Base of a 3 kg indoor robot on three wheels. Datum: robot centre, x right as seen from the front, y to the rear; sizes in mm.

- Wheels at 90°, 210° and 330°, 60 across, rise through the deck's level from 95.5 out
- Motor brackets underneath: four M3 each, 66 and 78 out, 18 either side of the wheel's radius
- Columns, M3: (±64.5, −84.5), (±45, 96.5)
- Boards, M3: x −37.5/13.5 with y −100.5/−57.5; x −91.5/−42.5 with y −4.5/62.5; (37.5, −100.5), (52.5, −74)
- Battery tray, M3: (−18, 12), (108, 12); 20 wide strap round pack and deck at x 78, y −6.5/30.5
- Switch panel, M3: 101 out at 49°, ±13 sideways; fuse holder, M3: (33, 43)
- Motor leads pass at (±11.6, −37.9), (−27, 29), in grommets for 18 holes in 3 sheet
- Leads tied down near (0, −18), (−100, −11.5), (60, 50)
- Load: 27 N up from each wheel, 114 out
- 10 a year

Nearly everything here is a hole in one plane, so I laser-cut the deck from 3 mm 5052 aluminium, the thickness that the grommets need, and anodise it black. There is no tooling, and all the positions come from one cut.

The disc is 240 mm across. A notch 62 mm wide starts 92 mm out at each wheel, which leaves 3.5 mm to the rollers. Its corners have 4 mm radii.

Each wheel's 27 N acts 48 mm outside the inner bracket screws, about 1,300 N mm. If only a strip as wide as a 46 mm bracket carried it, less two holes, that would be 22 MPa, far below this alloy's yield.

All screw and tie holes are 3.4 mm, so one size serves M3 screws and narrow cable ties. Two slots of 22 x 3 mm take the battery's strap, and three 18 mm holes take the grommets. Four spare holes are added.

The part in build123d (millimetres):

```python
"""Lower deck."""

import math
from build123d import *

SIDES = (-1, 1)
M3_CLEAR = 3.4
DECK_R, DECK_T = 120, 3
NOTCH_AT, NOTCH_W, NOTCH_CORNER = 92, 62, 4
COLUMN_L = 40
BOARD_RISE = 6
BOARD_GAP = 12
COLUMNS = [(s * x, y) for x, y in ((64.5, -84.5), (45, 96.5)) for s in SIDES]
LOWER_Z = 52
LOWER_TOP = LOWER_Z + DECK_T
UPPER_Z = LOWER_TOP + COLUMN_L
DECK_SPARES = [(-108, 12), (-102, 36), *[(s * 24, -110) for s in SIDES]]
GROMMET_HOLE = 18
BEARINGS = (210, 330, 90)
WHEEL_R = 30
FACE_AT = 87
GEARBOX_L = 21
CAN_L = 31
MOTOR_END = -GEARBOX_L - CAN_L
ENCODER_T = 1.2
LEAD_SIDE = (1, -1, 1)
LEAD_RISES, GROMMET_SHIFT = 27, -2.5  # the lead goes up beside the motor, outboard of its grommet's middle
BRACKET_RISE = LOWER_Z - WHEEL_R
BRACKET_BOLTS = [(s * 18, z) for z in (-9, -21) for s in SIDES]
PCB_T = 1.6
BOARD_EDGE = 3.5
BOARD_Z = LOWER_TOP + BOARD_RISE
DRIVER_AT, DRIVER_SIZE = (-12, -79), (58, 50)
DRIVER_ZS = (BOARD_Z, BOARD_Z + PCB_T + BOARD_GAP)
CONTROLLER_AT, CONTROLLER_SIZE = (-67, 29), (56, 74)
CONVERTER_AT = (45, -82)
CONVERTER_HOLES = [(-7.5, -18.5), (7.5, 8)]
PH6 = (13.9, 4.6, 6, 2)
BATTERY_AT = (45, 12)
BATTERY_SIZE = (110, 34, 24)
TRAY_BOLTS = [(s * 63, 0) for s in SIDES]
BELT_X = 33
BELT_SLOT = (22, 3)
FUSE_AT = (33, 54)
FUSE_BOLT = -11
PANEL_AT = 110
PANEL_BEARING = 49
PANEL_BOLTS = [(s * 13, -9) for s in SIDES]
XT60 = (15.6, 8.2, 16, 7.5, 2.4)
XT_GRIP = (4, 0.4)
XT60_AT = (72, 50)
XT60_TURN = 180
CORE_PITCH = 2.6  # of the computer's two supply cores
TIE_SET = 1.15
LEAD_BUNDLE = (2 * CORE_PITCH, CORE_PITCH)
LOWER_TIES, UPPER_TIES = [((0, -18), 0), ((-100, -11.5), 0)], [((-78, 6), 0), ((-50.2, -46), 100)]  # place and heading


def polar(radius, angle):
    return radius * math.cos(math.radians(angle)), radius * math.sin(math.radians(angle))


def flat(place, points):
    """Points of a placed piece, seen from above."""
    return [tuple((place * Pos(*point)).position)[:2] for point in points]


def corner_holes(size):
    return [(sx * (size[0] / 2 - BOARD_EDGE), sy * (size[1] / 2 - BOARD_EDGE)) for sx in SIDES for sy in SIDES]


def tie_holes(ties, width):
    return [hole for tie in ties for hole in flat(tie, [(0, s * (width / 2 + TIE_SET)) for s in SIDES])]


AXLES = [Location(Plane((*polar(FACE_AT, b), WHEEL_R), x_dir=polar(1, b + 90), z_dir=(*polar(1, b), 0))) for b in BEARINGS]
MOTORS = [axle * Rot(Z=90 - 90 * side) for axle, side in zip(AXLES, LEAD_SIDE)]
DRIVERS = [Pos(*DRIVER_AT, z) for z in DRIVER_ZS]
CONTROLLER = Pos(*CONTROLLER_AT, BOARD_Z)
CONVERTER = Pos(*CONVERTER_AT, BOARD_Z)
BATTERY = Pos(*BATTERY_AT, LOWER_TOP)
FUSE = Pos(*FUSE_AT, LOWER_TOP)
PANEL = Location(Plane((*polar(PANEL_AT, PANEL_BEARING), LOWER_TOP + BRACKET_RISE), x_dir=polar(1, PANEL_BEARING - 90), z_dir=(*polar(1, PANEL_BEARING), 0)))
LEAD_TIES = [Pos(*at, z) * Rot(Z=heading) for z, ties in ((LOWER_Z, LOWER_TIES), (UPPER_Z, UPPER_TIES)) for at, heading in ties]
PLUG_TIE = Pos(*XT60_AT, LOWER_Z) * Rot(Z=XT60_TURN) * Pos(X=XT60[2] - XT_GRIP[0])
ENCODER_Z = MOTOR_END - ENCODER_T - PH6[1] / 2
BRACKET_HOLES = [hole for axle in AXLES for hole in flat(axle, [(x, 0, z) for x, z in BRACKET_BOLTS])]
LOWER_GROMMETS = [flat(motor, [(LEAD_RISES, 0, ENCODER_Z + GROMMET_SHIFT)])[0] for motor in MOTORS]
STACK_HOLES = flat(DRIVERS[0], corner_holes(DRIVER_SIZE))
BOARD_HOLES = flat(CONTROLLER, corner_holes(CONTROLLER_SIZE)) + flat(CONVERTER, CONVERTER_HOLES)
BELT_SLOTS = flat(BATTERY, [(BELT_X, s * (BATTERY_SIZE[1] + BELT_SLOT[1]) / 2) for s in SIDES])
TRAY_HOLES, PANEL_HOLES, FUSE_HOLES = flat(BATTERY, TRAY_BOLTS), flat(PANEL, [(x, 0, z) for x, z in PANEL_BOLTS]), flat(FUSE, [(0, FUSE_BOLT)])
LOWER_TIE_HOLES = tie_holes(LEAD_TIES[:len(LOWER_TIES)], LEAD_BUNDLE[0]) + tie_holes([PLUG_TIE], XT60[0])


def deck_outline():
    """The deck's disc, with a notch over each wheel and the columns' holes."""
    with BuildSketch() as outline:
        Circle(DECK_R)
        with PolarLocations(NOTCH_AT, len(BEARINGS), BEARINGS[-1]):
            Rectangle(DECK_R, NOTCH_W, align=(Align.MIN, Align.CENTER), mode=Mode.SUBTRACT)
        fillet([v for v in outline.vertices() if abs(v.Y) > 1e-6], NOTCH_CORNER)
        with Locations(COLUMNS):
            Circle(M3_CLEAR / 2, mode=Mode.SUBTRACT)
    return outline.sketch


with BuildPart() as deck:
    extrude(deck_outline(), DECK_T)
    with Locations(BRACKET_HOLES + STACK_HOLES + BOARD_HOLES + TRAY_HOLES + PANEL_HOLES + FUSE_HOLES + LOWER_TIE_HOLES + DECK_SPARES):
        Hole(M3_CLEAR / 2)
    with Locations(LOWER_GROMMETS):
        Hole(GROMMET_HOLE / 2)
    with BuildSketch(), Locations(BELT_SLOTS):
        RectangleRounded(*BELT_SLOT, 1)
    extrude(amount=DECK_T, mode=Mode.SUBTRACT)

result = deck.part
```
